Wet body of a paint pressure regulator; 4,000 a year. Depths run from the diaphragm face along the main axis.
- Clamps a 93 mm diaphragm that bends over the edge of a 63 mm opening. Six 1/4-20 × 12.7 mm socket screws (9.5 mm heads) on an 80 mm circle must reach 7 mm into a cap 1.25 mm away.
- A 32 mm hexagonal carrier, its face at 4.5 mm, must stop after 2.3 mm with flow still open. Its 3.9 mm stem runs on the axis.
- Seat 15 × 3 mm with a 0.5 mm gasket; seat's inlet face at 15 mm.
- An M20×1.5 union clamps the seat. Its shoulder, at 16.75 mm, squeezes a 15 × 1.5 mm O-ring by a sixth; its thread starts at 21.5 mm, its hexagon at 35 mm.
- Opposed 1/4 NPT gauge and 3/8 NPT outlet ports: axis at 13.5 mm, faces 46 mm from the main axis.
- 17.2 bar throughout; water-based and solvent paints.

Paint of both kinds calls for 316 stainless. Sloping passages and two side bosses suit investment casting; sealing faces, bores and threads are machined afterwards, and the part is passivated.

The bowl is 63 mm across with a 1.5 mm radius at its lip for the diaphragm. A ledge at 6.8 mm stops the carrier after 2.3 mm. Two troughs, 12 mm wide, start inside the ledge and slope down to the ports, so flow continues under the landed carrier.

The seat pocket ends at 11.5 mm, which takes gasket and seat. A step at 15.5 mm leaves the O-ring 1.25 mm, a 17% squeeze. The inlet boss ends at 34.5 mm, 0.5 mm short of the union's hexagon, so the union's nose clamps the seat first. A thread relief lets it get there.

Counterbores leave 3.8 mm under the screw heads, which gives 7.65 mm of thread in the cap. The port bosses, 22 and 24 mm wide, keep at least 3.4 mm of wall around the taper threads.

CAD program (CadQuery, mm):

```python
"""Housing."""

import cadquery as cq

NPT_14, NPT_38 = (13.6, 25.4 / 18, 11.1), (17.05, 25.4 / 18, 14.5)  # 1/4 NPT and 3/8 NPT to ASME B1.20.1, at the port's mouth
NPT_TAPER = 1 / 16
UNION_THREAD = (20, 1.5)
FLEX_R = 1.5  # on the edges that the diaphragm bends over
FLANGE_D, BOLT_CIRCLE, BOLTS, BOLT_HOLE = 93, 80, 6, 6.8
RIM_T, RIM_STEP, FLANGE_T = 2.5, 0.3, 9
SCREW_SEAT, COUNTERBORE_D = 3.8, 10
BACK_D, BACK_DEPTH, INLET_D, INLET_DEPTH = 76, 17, 26, 34.5
PORT_DEPTH, PORT_FACE, GAUGE_BOSS_W, OUTLET_BOSS_W = 13.5, 46, 22, 24
PORT_THREAD_L, PORT_DRILL_L = 12.5, 19
BOWL_D, LEDGE_DEPTH, WELL_D, WELL_DEPTH = 63, 6.8, 25, 8
TROUGH_W, TROUGH_START, TROUGH_END, TROUGH_DEPTH = 12, 9, 29, 19
THROAT_D, POCKET_D, POCKET_DEPTH, POCKET_CHAMFER, STEP_DEPTH = 8, 15.2, 11.5, 0.2, 15.5
INLET_RELIEF_D, INLET_RELIEF_W, X_RELIEF = 20.2, 2.5, -19.5  # the union's thread runs out here, so that its nose clamps the seat


def outline(points, plane=cq.Plane.XZ()):
    """A closed outline through (r, z) or (r, z, corner radius)."""
    wire = cq.Wire.makePolygon([plane.toWorldCoords(p[:2]) for p in points], close=True)
    for r, z, radius in [p for p in points if len(p) == 3]:
        corner = plane.toWorldCoords((r, z))
        vertex = min(wire.Vertices(), key=lambda v: (v.Center() - corner).Length)
        wire = wire.fillet2D(radius, [vertex])
    return cq.Workplane(plane).newObject([wire]).toPending()


def bore(d, z0, z1):
    """The outline of a plain hole or shaft."""
    return outline([(0, z0), (d / 2, z0), (d / 2, z1), (0, z1)])


def drilled(d, mouth, depth):
    """The outline of a drilled hole with its 140 degree point; depth is negative downward."""
    return outline([(0, mouth), (d / 2, mouth), (d / 2, mouth + depth), (0, mouth + depth + 0.182 * d * depth / abs(depth))])


def tap_drill(thread):
    return thread[2] if len(thread) == 3 else round(thread[0] - thread[1], 1)


def port(thread):
    # A taper port has its thread's full size at the mouth, and is drawn plain at the size of its inner end
    return round(thread[0] - NPT_TAPER * PORT_THREAD_L, 1), thread[1]


def port_plane(side):
    """On the housing: z out of the gauge port (1) or the outlet (-1)."""
    return cq.Plane(origin=(0, side * PORT_FACE, -PORT_DEPTH), xDir=(0, 0, 1), normal=(0, side, 0))


PORTS = [(1, GAUGE_BOSS_W, NPT_14), (-1, OUTLET_BOSS_W, NPT_38)]


def port_boss(side, width):
    """A port's boss, from the housing's axis to just past the port's face."""
    height = PORT_DEPTH - RIM_T
    profile = cq.Sketch().circle(width / 2).push([(height / 2, 0)]).rect(height, width).reset().clean()
    return cq.Workplane(port_plane(side)).workplane(offset=1).placeSketch(profile).extrude(-PORT_FACE - 1)


def housing_outside(stock=0):
    """The housing's outer form, with stock on the flange's face and the inlet boss."""
    r, depth = FLANGE_D / 2, PORT_DEPTH + OUTLET_BOSS_W / 2 + 1
    # the bosses slope down into the back of the bowl
    slope = [(0, 0), (0, 1 - BACK_DEPTH), (INLET_D / 2 - 3, 1 - BACK_DEPTH), (TROUGH_END - 2, -depth), (r + 9, -depth), (r + 9, 0)]
    gauge, outlet = [port_boss(side, width) for side, width, _ in PORTS]
    bosses = gauge.union(outlet).intersect(outline(slope).revolve())

    rim = [(r, stock), (r, -RIM_T), (r - RIM_STEP, -RIM_T), (r - RIM_STEP, 0.6 - FLANGE_T), (r - RIM_STEP - 0.6, -FLANGE_T)]
    outside = (
        outline([(0, stock), *rim, (BACK_D / 2, -FLANGE_T, 3),
                 (INLET_D / 2, -BACK_DEPTH, 2), (INLET_D / 2, -INLET_DEPTH - stock), (0, -INLET_DEPTH - stock)])
        .revolve()
        .union(bosses)
        .edges("|Y")
        .edges(cq.selectors.BoxSelector((-r, -r, -FLANGE_T - 0.1), (r, r, -FLANGE_T + 0.1)))
        .fillet(1.5)
    )
    for side, *_ in PORTS:  # the ports' faces
        outside = outside.cut(
            cq.Workplane(port_plane(side))
            .center(PORT_DEPTH - RIM_T - OUTLET_BOSS_W, 0)
            .box(2 * OUTLET_BOSS_W, 2 * OUTLET_BOSS_W, 2, centered=(True, True, False))
        )
    return outside


def housing_bowl():  # the wet room, with a trough to each port and a ledge that stops the valve's lift
    side_view = [(TROUGH_START, 2), (TROUGH_START, 1 - WELL_DEPTH), (TROUGH_END - 4, -TROUGH_DEPTH, 3),
                 (TROUGH_END, -TROUGH_DEPTH, 2.5), (TROUGH_END, 2)]
    trough = (
        outline(side_view, cq.Plane.YZ((-TROUGH_W / 2, 0, 0)))
        .extrude(TROUGH_W)
        .edges()
        .filter(lambda e: abs(e.Center().x) > 1 and e.Center().y > TROUGH_START + 1 and e.Center().z < 0)
        .fillet(2)
    )
    lip = [(BOWL_D / 2 + FLEX_R + 0.1, 2), (BOWL_D / 2 + FLEX_R + 0.1, 0), (BOWL_D / 2, 0, FLEX_R)]
    return (
        outline([(0, 2), *lip, (BOWL_D / 2, -LEDGE_DEPTH, 5), (WELL_D / 2, -LEDGE_DEPTH, 1),
                 (WELL_D / 2 - 1.5, -WELL_DEPTH, 2), (0, -WELL_DEPTH)])
        .revolve()
        .union(trough)
        .union(trough.rotate((0, 0, 0), (0, 0, 1), 180))
    )


INLET = [(tap_drill(UNION_THREAD) / 2, -INLET_DEPTH), (tap_drill(UNION_THREAD) / 2, -STEP_DEPTH), (POCKET_D / 2 + POCKET_CHAMFER, -STEP_DEPTH),
         (POCKET_D / 2, POCKET_CHAMFER - STEP_DEPTH), (POCKET_D / 2, -POCKET_DEPTH), (THROAT_D / 2, -POCKET_DEPTH)]

housing = (
    housing_outside()
    .cut(housing_bowl())
    .cut(outline([(0, -INLET_DEPTH), *INLET, (THROAT_D / 2, 0), (0, 0)]).revolve())
    .cut(bore(UNION_THREAD[0], -INLET_DEPTH, X_RELIEF).revolve())
    .cut(bore(INLET_RELIEF_D, X_RELIEF - INLET_RELIEF_W, X_RELIEF).revolve())
)
for side, _, thread in PORTS:  # 1/4 NPT gauge port, 3/8 NPT outlet
    drill = drilled(tap_drill(thread), 0, -PORT_DRILL_L).revolve().val()
    housing = (
        housing.copyWorkplane(cq.Workplane(port_plane(side)))
        .cskHole(port(thread)[0], thread[0], 90, PORT_THREAD_L)
        .cut(cq.Workplane(obj=drill.moved(port_plane(side).location)))
    )
housing = (
    housing.copyWorkplane(cq.Workplane(cq.Plane(origin=(0, 0, -BACK_DEPTH), xDir=(1, 0, 0), normal=(0, 0, -1))))
    .polarArray(BOLT_CIRCLE / 2, 0, 360, BOLTS)
    .cboreHole(BOLT_HOLE, COUNTERBORE_D, BACK_DEPTH - SCREW_SEAT)
)

result = housing
```
